The base of a lapping machine has an opening in front and another behind, through which fitters reach gears and motors. The same removable panel should close either. Sizes in mm are from the opening's middle, seen from outside: x right, z up.

- Cover an opening of 544 × 628 in a flat steel wall. The wall has M6 threads at x 0, ±287 and z 0, ±329, none in the middle.
- Let the motors' warm air pass through at least 140 cm², and shed splashes that run down from above.
- Keep fingers from the gears, which turn 180 behind the wall's face.
- Be seen by an inductive sensor with a range of 2, whose face lies 1 behind the panel at z 254. It stands at x 285 in front and x −285 at the rear.
- Hold a snap-in recessed pull, cut-out 102 × 30, at z 271.
- One person takes it off and holds it.
- 120 a year.

A flat sheet of DC01, 596 × 680 and 1.52 thick, laps the opening by 26 on every side. It weighs about 4.8 kg, which one person can hold while the screws come out. Being steel, it gives the inductive sensor its full range; aluminium would shorten that.

The air passes through 34 louvres in two columns of 17, from z 213 down to z −267. Each is 88 long and its hood stands 8 high, which leaves a mouth 6.5 high. The hood slopes by 8 in 13, so the air's narrowest way, from the slot's lower edge square to the hood, is only 5.5 high and about 4.4 cm², or 150 cm² in all. Powder coating, some 0.07 thick on each face, narrows every way by 0.14: the 34 louvres then still pass 146 cm², where 32 would pass only 138. With 30 the panel would miss the 140 cm² by 7 even before coating. The mouths face down, so water runs off the hoods, and they are too low for a finger. DC01 is soft enough for the hoods to be pressed up without tearing at their ends.

The turret press makes outline, holes and louvres in one clamping, and needs no tool of its own for 120 a year. The lap stays plain at x 285 and x −285 alike, so one panel suits both sensors. Powder coating protects it.

CAD program (build123d, mm):

```python
"""Hatch panel. Origin in the opening's middle, on the wall's face: x right, y up (the brief's z), z outward."""

import math
from build123d import *

THIN = 1.52
HATCH_W = 596
HATCH_H = 680
HATCH_SCREWS = [(x, z) for x in (-287, 0, 287) for z in (-329, 0, 329) if x or z]
LOUVRE_L, LOUVRE_W, LOUVRE_H, LOUVRE_PITCH = 88, 13, 8, 30
LOUVRE_X, LOUVRE_TOP, LOUVRE_ROWS = 118, 213, 17  # 146 cm2 for the air, once coated
PULL_W, PULL_H, PULL_Z, PULL_RIM = 112, 40, 271, 5
CLEAR = {3: 3.4, 4: 4.5, 5: 5.5, 6: 6.6, 8: 9, 10: 11, 12: 13.5}
UP = (0, 0, 1)
DOWN = (0, 0, -1)
UNDER = (Align.CENTER, Align.CENTER, Align.MAX)


def outline(points):
    """A face through (x, y) or (x, y, corner radius), looking along +z."""
    runs = []
    for before, point, after in zip([points[-1], *points], points, [*points[1:], points[0]]):
        p = Vector(*point[:2])
        if len(point) < 3:
            runs.append([p])
            continue
        a, b = (Vector(*before[:2]) - p).normalized(), (Vector(*after[:2]) - p).normalized()
        half = math.acos(a.dot(b)) / 2
        leg = point[2] / math.tan(half)
        runs.append([p + a * leg, p + (a + b).normalized() * (point[2] / math.sin(half) - point[2]), p + b * leg])
    edges = []
    for run, following in zip(runs, [*runs[1:], runs[0]]):
        if len(run) == 3:
            edges.append(Edge.make_three_point_arc(*run))
        if (following[0] - run[-1]).length > 1e-6:
            edges.append(Edge.make_line(run[-1], following[0]))
    face = Face(Wire(edges))
    return face if face.normal_at().Z > 0 else -face


def oblong(w, h, r=0, at=(0, 0, 0)):
    return Pos(*at) * outline([(x * w / 2, y * h / 2, r)[: 3 if r else 2] for x, y in ((1, -1), (1, 1), (-1, 1), (-1, -1))])


def facing(point, way):
    """The place whose +z points against way: a screw placed so goes in along way."""
    return Plane(Vector(*point), z_dir=-Vector(*way)).location


def boss(places, d, long, way=UP, mode=Mode.ADD):
    with Locations(*[facing(p, way) for p in places]):
        Cylinder(d / 2, long, align=UNDER, mode=mode)


def drill(places, d, depth, way=DOWN):
    boss(places, d, depth, way, Mode.SUBTRACT)


def louvres(places, t):
    """Hoods pressed up from a sheet that lies from z = 0 to t; they open toward -y."""
    with Locations(*places):
        for z, mode in ((t, Mode.ADD), (0, Mode.SUBTRACT)):
            with Locations(Location((0, 0, z), (90, 0, 0))):
                Wedge(LOUVRE_L, LOUVRE_H, LOUVRE_W, LOUVRE_H, LOUVRE_W, LOUVRE_L - LOUVRE_H, LOUVRE_W, align=(Align.CENTER, Align.MIN, Align.CENTER), mode=mode)


with BuildPart() as part:
    extrude(oblong(HATCH_W, HATCH_H, 3), THIN)
    extrude(oblong(PULL_W - 2 * PULL_RIM, PULL_H - 2 * PULL_RIM, at=(0, PULL_Z)), THIN, mode=Mode.SUBTRACT)
    drill(HATCH_SCREWS, CLEAR[6], THIN, UP)
    louvres([(s * LOUVRE_X, LOUVRE_TOP - k * LOUVRE_PITCH) for s in (-1, 1) for k in range(LOUVRE_ROWS)], THIN)

result = part.part
```
